A welding torch hangs beside the axis of a robot's collision coupling, and this part joins the two. x starts at the coupling's end face and points forward; (y, z) are measured from its axis.
- Coupling face, x 0: Ø30; M6 threads at (0, ±9); a hole and a slot for 4 mm dowels at (±10, 0).
- Torch: flat pad at y 23, x 8–78, z 70–98; M6 threads at (x, z) = (22, 84) and (64, 84); holes for 4 mm dowels at (13, 84) and (73, 84).
- All screws go in from this part's side.
- Torch mass 2.3 kg. The coupling lets go at 26 Nm.
- After a crash the torch tip must return to its place.
- Spatter and heat; 1,500 a year.

Two faces at right angles, both doweled, have to keep their angle for years. I mill the holder from one block of 6061-T6, since a welded or bent bracket could not hold the faces as true.

It is an L. The foot on the coupling is 14 mm thick, 40 mm high and 43 mm deep. From it a 15 mm plate rises to the torch, its outer face at y 23. The coupling's screw heads lie beside that plate with 3 mm between, so a straight key reaches them.

At the foot the plate's section is 40 × 15 mm, or 1,500 mm³. The 26 Nm at which the coupling lets go makes 17 MPa there, even taken as bending across the plate, so a crash does not bend the holder. The thickness serves stiffness, and gives the dowels a 4 mm press fit.

Dowels sit in both faces, so a new torch goes back to the same place. The part is tumbled and left bare.

CAD program (build123d, mm):

```python
"""Torch holder. The coupling's end face, x 0 in the brief, lies at x 250 here; y and z are the brief's."""

import math
from functools import cache
from typing import NamedTuple
from build123d import *

CENTRE = (0, 0)
STOCK = 3  # on the machined faces of castings
PITCH = {3: 0.5, 4: 0.7, 5: 0.8, 6: 1, 8: 1.25, 10: 1.5, 12: 1.75}
CLEARANCE = {3: 3.4, 4: 4.5, 5: 5.5, 6: 6.6, 8: 9, 10: 11, 12: 13.5}
PIN, PIN_LENGTH, PIN_PLAY = 4, 8, 0.02  # the ISO 2338 dowels of the torch mount


def sign(side):
    return 1 if side[0] == "+" else -1


def opposite(side):
    return ("-" if side[0] == "+" else "+") + side[1]


def spot(side, level, point=CENTRE):
    a, b = point[:2]
    return Vector({"X": (level, a, b), "Y": (a, level, b), "Z": (a, b, level)}[side[1]])


def plane(side, level, point=CENTRE):
    return Plane(spot(side, level, point), x_dir=spot(side, 0, (1, 0)), z_dir=spot(side, sign(side)))


def on(side, level, point=CENTRE, angle=0):
    """The place of a piece that stands on that side, turned by angle about its own axis."""
    return plane(side, level, point).location * Rot(0, 0, angle)


def polar(radius, angle, centre=CENTRE):
    return centre[0] + radius * math.cos(math.radians(angle)), centre[1] + radius * math.sin(math.radians(angle))


def bolt_circle(d, count, centre=CENTRE, start=0):
    return [polar(d / 2, start + 360 * k / count, centre) for k in range(count)]


def rectangle(a0, a1, b0, b1, radius=0):
    return [(a0, b0, radius), (a1, b0, radius), (a1, b1, radius), (a0, b1, radius)]


def rounded(corners):
    """Where each corner (a, b, radius) begins, its middle, and where it ends."""
    corners = [c for k, c in enumerate(corners) if math.dist(c[:2], corners[k - 1][:2]) > 1e-6]
    points, arcs = [Vector(c[0], c[1]) for c in corners], []
    for k, (corner, here) in enumerate(zip(corners, points)):
        radius = corner[2] if len(corner) > 2 else 0
        back, ahead = (points[k - 1] - here).normalized(), (points[(k + 1) % len(points)] - here).normalized()
        if not radius:
            arcs.append((here, here, here))
            continue
        half = math.radians(back.get_angle(ahead)) / 2
        reach = radius / math.tan(half)
        arcs.append((here + back * reach, here + (back + ahead).normalized() * (radius / math.sin(half) - radius), here + ahead * reach))
    return arcs


def outline(corners):
    arcs, edges = rounded(corners), []
    for (start, middle, end), following in zip(arcs, arcs[1:] + arcs[:1]):
        if (end - start).length > 1e-6:
            edges.append(Edge.make_three_point_arc(start, middle, end))
        if (following[0] - end).length > 1e-6:
            edges.append(Edge.make_line(end, following[0]))
    face = Face(Wire(edges))
    return face if face.normal_at().Z > 0 else outline(corners[::-1])


def flat_sketch(side, corners):
    flip = plane(side, 0).y_dir.dot(spot(side, 0, (0, 1)))
    return outline([(c[0], c[1] * flip, *c[2:]) for c in corners])


def prism(side, level, corners, height, draft=0, edge=0):
    """An outline extruded toward side, with draft, and with a radius round its far edge."""
    face = flat_sketch(side, corners)
    solid = Solid.extrude_taper(face, (0, 0, height), draft) if draft else Solid.extrude(face, (0, 0, height))
    if edge:
        solid = solid.fillet(edge, solid.faces().sort_by(Axis.Z)[-1].edges())
    return solid.moved(on(side, level))


def revolved(axis, profile, point=CENTRE, start=0):
    """A profile of (radius, level, corner radius) turned about an axis through point."""
    return Solid.revolve(outline(profile).moved(Plane.XZ.location), 360, Axis.Z).moved(on("+" + axis, 0, point, start))


class Flat(NamedTuple):
    """A milled face: stock comes off above level. The outline is a pocket's wall, or lies in the air."""

    name: str
    side: str
    level: float
    corners: list
    stock: float = STOCK + 1
    pocket: bool = False

    def solids(self):
        return [prism(self.side, self.level, self.corners, self.stock)]


class Holes(NamedTuple):
    """Holes that begin at level. kind: drill, ream, tap, or spot for a flat bottom. drilled: depth of the pilot hole."""

    name: str
    side: str
    level: float
    points: list
    d: float
    depth: float
    kind: str = "drill"
    through: bool = False
    fine: float = 0
    drilled: float = 0

    @property
    def pitch(self):
        return self.fine or PITCH[self.d]

    @property
    def pilot(self):
        if self.kind == "tap":
            return round(self.d - self.pitch + 0.01, 1), self.drilled or self.depth + (0 if self.through else math.ceil(3 * self.pitch))
        return (self.d - 0.2, self.depth + (0 if self.through else 1)) if self.kind == "ream" else (self.d, self.depth)

    def solids(self):
        d, depth = self.pilot
        point = 0 if self.through or self.kind == "spot" else d / 2 * math.tan(math.radians(20))
        step = [(d / 2, -depth), (d / 2, -self.depth)] if depth > self.depth else []
        hole = revolved("Z", [(0, -depth - point), *step, (self.d / 2, -self.depth), (self.d / 2, 0), (0, 0)])
        return [hole.moved(on(self.side, self.level, p)) for p in self.points]

    def threads(self):
        end = self.level - sign(self.side) * self.depth
        return [{"male": False, "d": self.d, "pitch": self.pitch, "from": spot(self.side, self.level, p), "to": spot(self.side, end, p)} for p in self.points]


class Screws(NamedTuple):
    """Screws with their heads toward side. They clamp grip, and their threads begin at level."""

    name: str
    side: str
    level: float
    points: list
    size: int
    length: float
    grip: float
    standard: str = "ISO4762"

    @property
    def seat(self):
        return self.level + sign(self.side) * self.grip

    def tapped(self, through=0, drilled=0):
        return Holes(self.name, self.side, self.level, self.points, self.size, through or math.ceil(self.length - self.grip + 1.5 * PITCH[self.size]), "tap", bool(through), drilled=drilled)

    def clearance(self, thickness=0):
        return Holes(self.name, self.side, self.seat, self.points, CLEARANCE[self.size], thickness or self.grip, through=True)

    def clearance_from_joint(self, gap=0):
        return Holes(self.name, opposite(self.side), self.level + sign(self.side) * gap, self.points, CLEARANCE[self.size], self.grip - gap, through=True)

    def counterbores(self, d, depth):
        return Holes(self.name, self.side, self.seat + sign(self.side) * depth, self.points, d, depth, "spot")

    def placed(self, frame):
        return [frame * on(self.side, self.seat, p) * make_screw(self.standard, self.size, self.length) for p in self.points]

    @property
    def copies(self):
        return numbered(self.name, len(self.points))


def numbered(name, count):
    return [f"{name}-{k + 1}" for k in range(count)]


def cut(*solids):
    add(list(solids), mode=Mode.SUBTRACT)


def machine(features):
    cut(*[solid for feature in features for solid in feature.solids()])


def pin_holes(side, level, points, slip=False):
    """A dowel is pressed half its length into one piece, and slides into the other."""
    return Holes("Dowel", side, level, points, PIN + PIN_PLAY * slip, PIN_LENGTH / 2 + 0.5 * slip, "ream")


STEM_FACE = 250
HOLDER_FACE = 23
HOLDER_BACK = -20
STEM_SCREWS = Screws("Stem screw", "+X", STEM_FACE, [(0, -9), (0, 9)], 6, 25, 14)
TORCH_SCREWS = Screws("Torch screw", "-Y", HOLDER_FACE, [(272, 84), (314, 84)], 6, 25, 15)
STEM_PINS = [(-10, 0), (10, 0)]
TORCH_PINS = [(263, 84), (323, 84)]
HOLDER_OUTLINE = [(STEM_FACE, -20, 3), (316, -20, 8), (330, 60, 20), (330, 100, 8), (242, 100, 8), (242, 62, 6), (272, 40, 9), (STEM_FACE + 14, 20, 9), (STEM_FACE, 20, 3)]
HOLDER_CUTS = [
    Flat("Step", "-Y", TORCH_SCREWS.seat, rectangle(STEM_SCREWS.seat, 350, -40, 120, 11), 29, True),
    Flat("Step", "-Y", TORCH_SCREWS.seat, rectangle(222, 290, 24, 120, 11), 29, True),
    TORCH_SCREWS.clearance(),
    STEM_SCREWS.clearance_from_joint(),
    pin_holes("-X", STEM_FACE, STEM_PINS),
    pin_holes("+Y", HOLDER_FACE, TORCH_PINS),
]


def hexagon(across_flats):
    return bolt_circle(across_flats / math.cos(math.radians(30)), 6)


def socket_head(profile, top, across_flats, depth):
    with BuildPart() as screw:
        add(revolved("Z", profile))
        cut(prism("-Z", top, hexagon(across_flats), depth))
    return screw.part


SCREW_HEADS = {  # diameter, height, socket
    "ISO4762": {3: (5.5, 3, 2.5), 4: (7, 4, 3), 5: (8.5, 5, 4), 6: (10, 6, 5), 8: (13, 8, 6), 10: (16, 10, 8), 12: (18, 12, 10)},
    "ISO7380": {3: (5.7, 1.65, 2), 4: (7.6, 2.2, 2.5), 5: (9.5, 2.75, 3), 6: (10.5, 3.3, 4)},
}


@cache
def make_screw(standard, size, length):
    d, height, socket = SCREW_HEADS[standard][size]
    crown = [(d / 2, 0.9 * height), (d / 2 - 0.1 * height, height)] if standard == "ISO4762" else [(d / 2, 0.15 * height), (0.45 * d, 0.45 * height), (0.62 * socket, height)]
    return socket_head([(0, -length), (size / 2 - 0.5, -length), (size / 2, 0.5 - length), (size / 2, 0), (d / 2, 0), *crown, (0, height)], height, socket, 0.55 * height)


with BuildPart() as holder:
    add(prism("-Y", HOLDER_FACE, HOLDER_OUTLINE, HOLDER_FACE - HOLDER_BACK))
    machine(HOLDER_CUTS)

result = holder.part
```
